This cover closes a wheel motor on the chassis side, turns with the wheel and carries one of its two bearings. z = 0 is the joint with the shell, positive toward the chassis.

- Shell: bore 115 below the joint, flange 131 across, six M4 threads on a 122 circle. The screws are M4 x 12 with pan heads, 8 across and 3.1 high.
- Bearing 6003, 35 across: z -6.5 to 3.5, pushed outward by a 40 N washer. Its outer ring is pressed into the cover and bonded with retaining compound. Radial load up to 1,333 N.
- Shaft seal, 24 across and 4 wide, on the 16 mm axle, outer face at z 9.5.
- O-ring 112 x 1.5 between cover and shell.
- Standing wires reach up to z 0.6 between radii 25 and 48. The magnet ring ends at z -6.
- The chassis clamp starts at z 15; keep 3 mm away from it.

The motor's air gap is 0.45 mm, so the bearing must be true to the shell. Splashing water and dust are normal. Yearly quantity 5,000.

Centring decides the layout. A spigot of 114.97 enters the shell's 115 bore with 0.03 of play, and it is turned in the same chucking as the bearing seat. Apart from the rim, the seal seat and the holes, the rest can stay as cast, so the cover is a die casting in A380.

The centre is raised to z 9.5, which gives the wires headroom and puts bearing and seal one behind the other. Its wall is 3 thick. Twelve ribs inside, 3.5 high at the boss and 1.8 at the wall, carry the bearing load to the rim and still clear the wires. The boss is 43 across at its root and narrows toward its mouth with 3° of draft, which leaves it 3.9 to 3.3 thick round the bearing. The seat is 0.02 under size because the outer ring turns under the load. Aluminium outgrows the steel ring by about 0.00035 mm per kelvin on 35 mm, so this press is gone after some 57 K of warming, and the retaining compound must then hold the ring.

The spigot is 5 long and stops 1 mm short of the magnet ring. Its groove, 1.2 deep, squeezes the 1.5 mm O-ring by 0.3. The rim is 5 thick, with recesses 3.3 deep that sink the screw heads below its face.

The model, in CadQuery:

```python
"""Cover. Die-cast cover with spigot, O-ring groove, bearing boss and seal seat; z = 0 is the joint face."""

from math import radians, tan
import cadquery as cq

BODY_L = 65
LEAD_IN = 0.5
EDGE = 0.3
JOINT_Z = 55.5
COVER_D, RIM_T = 132, 5
DOME_D, DOME_FOOT_D, DOME_EDGE_R, DOME_ROOT_R = 109, 110, 1.5, 1.2
COVER_H = BODY_L - JOINT_Z
SCREWS = 6
SCREW_PCD = 122
SCREW_HOLE_D, RECESS_D, RECESS_DEPTH = 4.5, 8.4, 3.3
WALL, CAST_R, DRAFT = 3, 1.5, 3  # of the die castings
SPIGOT_L, SPIGOT_BORE, SPIGOT_PLAY = 5, 107, 0.03
GROOVE_W = 2
GROOVE_DEPTH = 1.2
GROOVE_LAND = 1.5
COVER_RIBS, COVER_RIB_H = 12, (3.5, 1.8)  # height at the boss and at the wall
RIB_T, RIB_FLARE = 2, 0.4
BEARING_6003, UPPER_Z = (17, 35, 10, 22.8), 49
SEAT_PRESS = 0.02
UPPER_BOSS_D, UPPER_RELIEF_D, UPPER_RELIEF, THROAT_D = 43, 31, 0.6, 19
SEAL_D = 24
SEAL_W = 4
UPPER_MOUTH, UPPER_SHOULDER = UPPER_Z - LEAD_IN - JOINT_Z, UPPER_Z + BEARING_6003[2] - JOINT_Z  # from the joint face
DRUM_BORE = 115
RIB_TURN = 15  # of the first rib in shell and cover


def slope(length, angle=DRAFT):
    return length * tan(radians(angle))


def outline(corners):
    """A sketch through corners (u, v) or (u, v, radius)."""
    points = [c[:2] for c in corners]
    sketch = cq.Sketch().polygon(points + points[:1])
    for u, v, radius in (c for c in corners if len(c) == 3):
        sketch = sketch.reset().vertices(cq.selectors.NearestToPointSelector((u, v, 0))).fillet(radius)
    return sketch.reset()


def make_rib(r0, r1, foot, heights):
    """A drafted radial rib with a flared root and a round crest; negative heights hang it from its foot."""
    sections = []
    for r, height in zip((r0, r1), heights):
        way, half = (1 if height > 0 else -1), RIB_T / 2 + slope(abs(height))
        side = [(half + 2 * RIB_FLARE, foot - way * RIB_FLARE), (half, foot + way * RIB_FLARE, 1), (RIB_T / 2, foot + height, 0.6)]
        section = outline(side + [(-c[0], *c[1:]) for c in reversed(side)])
        sections.append(section.moved(cq.Location(cq.Vector(0, 0, r))))
    return cq.Workplane("YZ").placeSketch(*sections).loft(ruled=True)


rim, spigot, seat = COVER_D / 2, (DRUM_BORE - SPIGOT_PLAY) / 2, (BEARING_6003[1] - SEAT_PRESS) / 2
groove, ceiling, boss = DRUM_BORE / 2 - GROOVE_DEPTH, COVER_H - WALL, UPPER_BOSS_D / 2
relief, seal_floor = UPPER_SHOULDER + UPPER_RELIEF, COVER_H - SEAL_W
rib = make_rib(boss - 2, DOME_D / 2 - 1.5, ceiling, [-h for h in COVER_RIB_H])
profile = outline([
    (SEAL_D / 2 + LEAD_IN, COVER_H), (DOME_D / 2, COVER_H, DOME_EDGE_R), (DOME_FOOT_D / 2, RIM_T, DOME_ROOT_R),
    (rim - EDGE, RIM_T), (rim, RIM_T - EDGE), (rim, 0), (spigot, 0),
    (spigot, -GROOVE_LAND), (groove, -GROOVE_LAND), (groove, -GROOVE_LAND - GROOVE_W), (spigot, -GROOVE_LAND - GROOVE_W),
    (spigot, LEAD_IN - SPIGOT_L), (spigot - LEAD_IN, -SPIGOT_L), (SPIGOT_BORE / 2, -SPIGOT_L),
    (DOME_D / 2 - WALL + 0.5, ceiling, 2), (boss, ceiling, CAST_R), (boss - slope(ceiling - UPPER_MOUTH), UPPER_MOUTH),
    (seat + LEAD_IN, UPPER_MOUTH), (seat, UPPER_MOUTH + LEAD_IN), (seat, UPPER_SHOULDER),
    (UPPER_RELIEF_D / 2, UPPER_SHOULDER), (UPPER_RELIEF_D / 2, relief), (THROAT_D / 2, relief),
    (THROAT_D / 2, seal_floor), (SEAL_D / 2, seal_floor), (SEAL_D / 2, COVER_H - LEAD_IN)])
cover = cq.Workplane("XZ").placeSketch(profile).revolve(360, (0, 0, 0), (0, 1, 0))
for i in range(COVER_RIBS):
    cover = cover.union(rib.rotate((0, 0, 0), (0, 0, 1), RIB_TURN + i * 360 / COVER_RIBS))
cover = (
    cover.copyWorkplane(cq.Workplane("XY", origin=(0, 0, RIM_T)))
    .polarArray(SCREW_PCD / 2, 0, 360, SCREWS)
    .cboreHole(SCREW_HOLE_D, RECESS_D, RECESS_DEPTH, RIM_T)
)

result = cover
```
